An underwater lamp works at 300 m, where the sea presses with 3 MPa. Its body holds a round LED board, 40 mm wide, which gives off up to 14 W and is fixed by two M2.5 screws 32 mm apart; with its pad and parts it needs 5 mm of height. In front comes a glass of 50 +0/-0.1 by 12 ±0.1 mm on a 0.5 mm gasket, sealed at its edge by a 50 x 2 O-ring. A flat ring with four M3 screws keeps both in. The lead enters at the rear through a 7/16-20 UNF fitting with a 12.7 mm stud, beside a 12 mm zinc anode on an M3 screw. Clamps 20 mm wide grip a 50 mm cylinder, some of them 15 mm further back than others. Make 240 a year.

Pressure and heat both favour a thick body. I turn it from 6061 and leave it solid for 48 mm behind the board, but for drilled holes. The heat reaches the wetted skin and there is no thin wall to collapse. The price is weight.

The board lies in a pocket 42 mm wide and 6 mm deep. Round it, the glass has a seat 4 mm wide. The sea's 5.9 kN over about 460 mm² of flat glass, inside its own chamfer and outside the seat's, makes 13 MPa.

The bore is 50.1 mm, so the largest glass enters. The groove at its mouth is 53 mm wide and squeezes the 2 mm cord by a quarter. The front stands 0.2 mm above the nominal glass, so the ring never presses on it.

The ring's M3 threads lie on a 61 mm circle, with 2.5 mm of metal on either side; that sets the head at 69 mm. Behind it, 51 mm of 50 mm cylinder serve both clamp positions. Anodising protects the skin, but it also insulates: on an unbroken film the zinc may protect nothing. So the anode's 12 mm seat and its M3 thread are masked before the bath and stay bare, and the zinc then covers the bare spot. The program notes the masking where it sets the anode's place.

The part in OpenSCAD (millimetres):

```openscad
// Lamp housing.

$fn = 96;
eps = 0.01;

PORT = 11.11;  // 7/16-20 UNF, the port for the lead's fitting
PORT_TAP = 15;
PITCH = [[2.5, 0.45], [3, 0.5]];
TAP_DRILL = [[2.5, 2.05], [3, 2.5], [PORT, 9.9]];
GROOVE = 2.65;  // O-ring groove's width for a 2 mm cord
M3_TAP = 7.5;
LAMP_D = 50;
LAMP_REAR = -40;
LAMP_HEAD_D = 69;
LAMP_HEAD_Z = 11;
// a ground window, 50 +0/-0.1 by 12 +/-0.1, on a gasket
WINDOW_D = 50;
WINDOW_T = 12;
WINDOW_SEAT = 14;
GASKET_T = 0.5;
// the largest window goes in, and the bezel stays off the thickest
WINDOW_BORE = WINDOW_D + 0.1;
WINDOW_PLAY = 0.2;
WINDOW_GROOVE = 53;
LED_POCKET = 42;
LED_FLOOR = 8;
LAMP_FRONT = WINDOW_SEAT + GASKET_T + WINDOW_T + WINDOW_PLAY;
LAMP_ANODE_X = 17.5;  // the anode's 12 mm seat and M3 thread here are masked before anodising, and stay bare
LED_BOLTS = 32;
LED_TAP = 6;
BEZEL_BOLTS = 61;

// Corners are [diameter, z] or [diameter, z, chamfer].
LAMP_OUTSIDE = [
    [LAMP_D, LAMP_REAR, 1.5],
    [LAMP_D, LAMP_HEAD_Z],
    [LAMP_HEAD_D, LAMP_HEAD_Z, 0.5]
];
LAMP_INSIDE = [
    [WINDOW_GROOVE, LAMP_FRONT, 0.4],
    [WINDOW_GROOVE, LAMP_FRONT - GROOVE],
    [WINDOW_BORE, LAMP_FRONT - GROOVE, 0.2],
    [WINDOW_BORE, WINDOW_SEAT],
    [LED_POCKET, WINDOW_SEAT, 0.3],
    [LED_POCKET, LED_FLOOR]
];

// The point at a distance from one point towards another.
function towards(from, to, distance) = from + (to - from) / norm(to - from) * distance;

// The points [radius, z] of a turned outline, with its chamfers cut.
function chamfered(corners) =
    let (n = len(corners), points = [for (corner = corners) [corner[0] / 2, corner[1]]])
    [for (k = [0 : n - 1])
        each len(corners[k]) == 3
            ? [towards(points[k], points[(k + n - 1) % n], corners[k][2]),
               towards(points[k], points[(k + 1) % n], corners[k][2])]
            : [points[k]]];

// The places [x, y] on a bolt circle.
function bolt_circle(diameter, count, start = 0) =
    [for (k = [0 : count - 1])
        let (turn = start + 360 * k / count)
        diameter / 2 * [cos(turn), sin(turn)]];

function pair(distance) = [[-distance / 2, 0], [distance / 2, 0]];

function drill_depth(size, depth) = depth + 2 * lookup(size, PITCH);

// Places on a face at height z that looks up, or down.
module on_face(points, z, down = false) {
    for (p = points)
        translate([p[0], p[1], z])
            rotate([down ? 180 : 0, 0, 0])
                children();
}

module drilled(diameter, depth) {
    translate([0, 0, -depth])
        cylinder(d = diameter, h = depth + eps);
}

// A blind thread, and its tap drill's hole.
module tapped(size, depth, core = undef) {
    drilled(size, depth);
    drilled(lookup(size, TAP_DRILL), is_undef(core) ? drill_depth(size, depth) : core);
}

difference() {
    rotate_extrude($fn = 192)
        polygon(chamfered([
            [0, LAMP_REAR],
            each LAMP_OUTSIDE,
            [LAMP_HEAD_D, LAMP_FRONT, 0.3],
            each LAMP_INSIDE,
            [0, LED_FLOOR]
        ]));

    on_face([[0, 0]], LAMP_REAR, down = true)
        tapped(PORT, PORT_TAP, core = LED_FLOOR - LAMP_REAR + eps);

    on_face(bolt_circle(BEZEL_BOLTS, 4, 45), LAMP_FRONT)
        tapped(3, M3_TAP);
    on_face([[-LAMP_ANODE_X, 0]], LAMP_REAR, down = true)
        tapped(3, M3_TAP);

    on_face(pair(LED_BOLTS), LED_FLOOR)
        tapped(2.5, LED_TAP);
}
```
